Four posts hold the roof over a quadcopter's electronics. Each stands on a 3 mm floor plate and carries a 2 mm roof plate, with 30 mm between the plates' facing surfaces. Between 10 and 13 mm above its foot the post passes a 5.5 mm hole in a middle plate, and must not touch it.

An M3 x 8 screw comes through the floor plate from below and another through the roof plate from above; both plates have 3.2 mm holes. Tightening pulls each with up to 1000 N. The plates are phenolic laminate, so mind the pressure under the ends.

The frame lives outdoors in damp grass, and every gram counts. 800 a year.

The 5.5 mm hole limits the post to 5 mm across, which leaves 0.25 mm all round. An M3 thread then has 1 mm of wall. Aluminium 6061-T6 holds such a thread at a third of steel's weight, and black anodising protects it from the damp.

Each piece is turned from bright bar and cut to 30 mm. It is drilled through at 2.5 mm, the tap's core size, and tapped 8 mm deep from both ends. The screws enter by 5 mm at the floor and 6 mm at the roof, so neither runs out of thread. Both ends are alike, so it can't be fitted upside down.

The outer edges are broken by only 0.1 mm and the thread's mouth is kept to 3.2 mm. About 10 mm² is left to bear on the laminate, which makes 100 MPa at 1000 N. A larger chamfer would cut into that seat.

CAD program (build123d, mm):

```python
"""Standoff. Drilled through at the tap's core size, and tapped from both ends."""

from build123d import *

M3 = 3
M3_PITCH = 0.5
THREAD_MOUTH = 3.2
STANDOFF_D, STANDOFF_L = 5, 30
STANDOFF_THREAD_L, STANDOFF_BREAK = 8, 0.1  # the ends bear on 10 mm2
ON_FLOOR = (Align.CENTER, Align.CENTER, Align.MIN)

with BuildPart() as standoff:
    Cylinder(STANDOFF_D / 2, STANDOFF_L, align=ON_FLOOR)
    chamfer(standoff.edges().filter_by(GeomType.CIRCLE), STANDOFF_BREAK)
    Hole((M3 - M3_PITCH) / 2)
    with Locations(Plane.YX, Plane.XY.offset(STANDOFF_L)):
        CounterSinkHole(M3 / 2, THREAD_MOUTH / 2, depth=STANDOFF_THREAD_L, counter_sink_angle=90)

result = standoff.part
```
